This cover closes the steering of a pool cleaner from above: it keeps a slide in its guides and two 6.35 mm rods in their open saddles, in chlorinated water, 20,000 times a year. From the centre of the slide's bearing, at axis height, the slide's flat top is 6 mm up and its round eye 27.6 mm across and 8.7 mm long, moving 5 mm rearward; two 8 mm springs lie 14 and 26 mm inboard, from 15 to 28.8 mm behind; one rod is 57.4 mm behind, with its saddle 28.7 and its end 25.5 mm inboard, and was slid back 2.7 mm into place, which leaves a gap ahead of it; the other is 82.9 mm behind, with saddle and end 14.7 and 10 mm inboard, and carries an 80 mm cam from 17 to 23 mm inboard. A jammed wheel lifts the bearing with about 47 N.

Most of the cover is a 2.5 mm plate, 6.2 mm above the axes, so the slide runs under it with 0.2 mm of play. A tunnel rises over the eye with the same play and leaves room for its 5 mm of travel. A slot open to the rear lets the cam through.

Tongues reach down into the saddles to within 0.05 mm of the rods, and a stop stands 0.2 mm beyond each rod's end. A wedge fills the 2.7 mm gap, so the front rod can't slide out of mesh. Small ribs keep the springs from buckling upward.

The 47 N lift sets the screws: one stands 18.5 mm ahead of the bearing and takes about 34 N, the next 50.5 mm behind it. A rib ties the tunnel to that rear screw. There are five screws in all.

ASA suits the water, and injection moulding gives all these details in one shot, parted at the underside, without side cores.

CAD program (CadQuery, mm):

```python
"""Slide cover. The origin is on the cleaner's centre line and wheel axis: the slide's bearing is centred at (106, -70, 0), the front is -y and inboard is -x."""

import math
import cadquery as cq

DRAFT = 0.6
WALL = 2.5
RIB = 2.0
GAP = 0.2  # between moulded pieces that slide or run
MODULE = 1.25
PINION_Z = 10
PINION_SHIFT = 0.4
IDLER_Z = 24
DRIVE_Z = 26
REDUCER_Z = 31
RING_Z = 122
SHAFT_Y = -MODULE * (RING_Z - PINION_Z) / 2
IDLER_2_Y = SHAFT_Y + MODULE * (DRIVE_Z + IDLER_Z) / 2
IDLER_1_Y = IDLER_2_Y + MODULE * IDLER_Z
MESH_PLAY = 0.15  # the play of bores and saddles opens these meshes again
TURBINE_Y = IDLER_1_Y + MODULE * ((IDLER_Z + PINION_Z) / 2 + PINION_SHIFT) - MESH_PLAY
SECOND_Y = TURBINE_Y - MODULE * (REDUCER_Z + PINION_Z) / 2 + MESH_PLAY
SECOND_ENTRY = 2.7  # the reduction rod, the front one, comes down this far ahead and slides into mesh; the cover's wedge then fills the gap
ROD_D = 6.35
SADDLE_R = ROD_D / 2 + 0.05
MAIN_ROD, SECOND_ROD = (-72, 96), (30.5, 80.5)
PIVOT_X = 106
CAM_R = 40
CAM_X = 83
CAM_W = 6
THROW = 5
ROLLER_X = CAM_X + CAM_W / 2
EYE_R, EYE_X = 13.8, (101.5, 110.2)
SLIDE_H = 6  # half height
DECK = SLIDE_H + GAP
BAR_Y = (-41.2, -38)
ABUTMENT_Y = -55
SPRING_D = 8
SPRING_XS = (ROLLER_X - 6, ROLLER_X + 6)
CAGE_Y, CAGE_T = ABUTMENT_Y - THROW - 0.4, 2.2  # lips that keep the springs in the slide until the abutments take them
SECOND_RIB_X = 77.3
MAIN_RIB_X = 91.3
FRONT_SCREW_Y = -88.5  # a screw stands ahead of the slide's bearing, which the drive lifts
SLIDE_SCREWS = [(65, -49), (102.4, -19.5), (101, 25), (73.4, -27.8), (PIVOT_X - 0.5, FRONT_SCREW_Y)]
SCREW_D = 3.5


def outline(corners, z):
    """A closed profile at height z with square corners (x, y, radius), each rounded."""
    points = [cq.Vector(x, y) for x, y, _ in corners]
    profile = cq.Workplane("XY", origin=(0, 0, z))
    for k, point in enumerate(points):
        radius = corners[k][2]
        a = (point - points[k - 1]).normalized()
        b = (points[(k + 1) % len(points)] - point).normalized()
        start, end = point - a * radius, point + b * radius
        middle = point + (b - a) * (radius * (1 - math.sqrt(0.5)))
        profile = profile.lineTo(start.x, start.y) if k else profile.moveTo(start.x, start.y)
        profile = profile.threePointArc((middle.x, middle.y), (end.x, end.y))
    return profile.close()


def drafted(x0, x1, y0, y1, z0, z1):
    """An upright block that has these sides at z0 and narrows toward z1."""
    base = cq.Plane(origin=((x0 + x1) / 2, (y0 + y1) / 2, z0), xDir=(1, 0, 0), normal=(0, 0, math.copysign(1, z1 - z0)))
    return cq.Workplane(base).rect(x1 - x0, y1 - y0).extrude(abs(z1 - z0), taper=DRAFT)


def wedge(x0, x1, top):
    """Hangs from a cover and fills the reduction rod's way into its saddle."""
    back = SECOND_Y - ROD_D / 2
    return (
        cq.Workplane("YZ", origin=(x0, 0, 0))
        .polyline([(back - SECOND_ENTRY + 0.15, -2.6), (back - 0.2, -2.6), (back, -1), (back, top), (back - SECOND_ENTRY, top), (back - SECOND_ENTRY, -1)])
        .close()
        .extrude(x1 - x0)
    )


def eye_hood(inset):
    """Tunnel of the slide cover, in which the slide's eye travels."""
    reach = EYE_R + GAP + WALL
    tunnel = [(SHAFT_Y - reach - 0.4, -8), (SHAFT_Y + THROW + reach + 0.4, -8), (SHAFT_Y + THROW + reach - 0.4, reach), (SHAFT_Y - reach + 0.4, reach)]
    ends = [(EYE_X[0] - 0.9 - WALL + inset, 0), (EYE_X[1] + 0.4 + inset, 0), (EYE_X[1] + 0.1 + inset, 20), (EYE_X[0] - 0.6 - WALL + inset, 20)]
    profile = cq.Workplane("YZ").polyline(tunnel).close()
    if inset:
        profile = profile.offset2D(-inset, "intersection")
    hood = profile.extrude(120).edges("|X and >Z").fillet(14 - inset)
    return hood.intersect(cq.Workplane("XZ").polyline(ends).close().extrude(120, both=True))


def make_slide_cover():
    """Keeps the slide in its guides and both rods in their saddles, and straddles the cam."""
    edge, left, finger = EYE_X[1] + 0.4, SLIDE_SCREWS[0][0] - 5.5, SECOND_RIB_X - 1.1
    slot, slot_y, nose, ear = (CAM_X - 0.8, MAIN_RIB_X - 1.1), TURBINE_Y - CAM_R - 2, FRONT_SCREW_Y - 3.4, SLIDE_SCREWS[3][0] - 4.2
    plan = [(left, CAGE_Y - CAGE_T, 3), (EYE_X[0] - 6, CAGE_Y - CAGE_T, 2), (EYE_X[0] - 6, nose, 2), (edge, nose, 1), (edge, SLIDE_SCREWS[2][1] + 6, 2), (slot[1], SLIDE_SCREWS[2][1] + 6, 2)]
    plan += [(slot[1], slot_y, 1), (slot[0], slot_y, 1), (slot[0], SECOND_Y + 5, 1), (finger, SECOND_Y + 5, 1), (finger, SECOND_Y - 6, 1)]
    plan += [(ear, SECOND_Y - 6, 2), (ear, BAR_Y[1] + 3, 1), (left, BAR_Y[1] + 3, 3)]

    plate = (
        outline(plan, DECK)
        .extrude(WALL, taper=DRAFT)
        .pushPoints(SLIDE_SCREWS)
        .circle(SCREW_D / 2 + GAP)
        .cutBlind(WALL + 0.1)
    )
    hood = eye_hood(0).cut(cq.Workplane("XY").box(400, 400, 2 * DECK))
    cover = plate.union(hood).cut(eye_hood(WALL))

    # One rib holds the reduction rod down when the cam overruns, the other ties the tunnel to the screw behind it
    cover = cover.union(drafted(slot[0] - 0.6 - RIB, slot[0] - 0.6, BAR_Y[1], SECOND_Y + 3, DECK + 1, DECK + WALL + 6))
    tie = drafted(edge - 0.8 - RIB, edge - 0.8, SHAFT_Y + THROW, SLIDE_SCREWS[1][1] + 8, DECK + 1, DECK + WALL + 6)
    cover = cover.union(tie.cut(eye_hood(WALL / 2)))

    # A guide over each spring
    for x in SPRING_XS:
        cover = cover.union(drafted(x - RIB / 2, x + RIB / 2, ABUTMENT_Y + 0.5, BAR_Y[0] - 1, DECK, SPRING_D / 2 + 0.3))

    # A tongue in each saddle, and a stop behind each rod
    for x, y, end, lap in ((SECOND_RIB_X, SECOND_Y, SECOND_ROD[1], 1), (MAIN_RIB_X, TURBINE_Y, MAIN_ROD[1], 0)):
        cover = cover.union(drafted(x - 1, x + 1, y - 2.9 - lap, y + 2.9, DECK, SADDLE_R))
        cover = cover.union(drafted(end + GAP, end + 1.6, y - 2.9, y + 2.9, DECK, 0))
    return cover.union(wedge(SECOND_RIB_X - 0.9, SECOND_RIB_X + 0.9, DECK))


result = make_slide_cover()
```
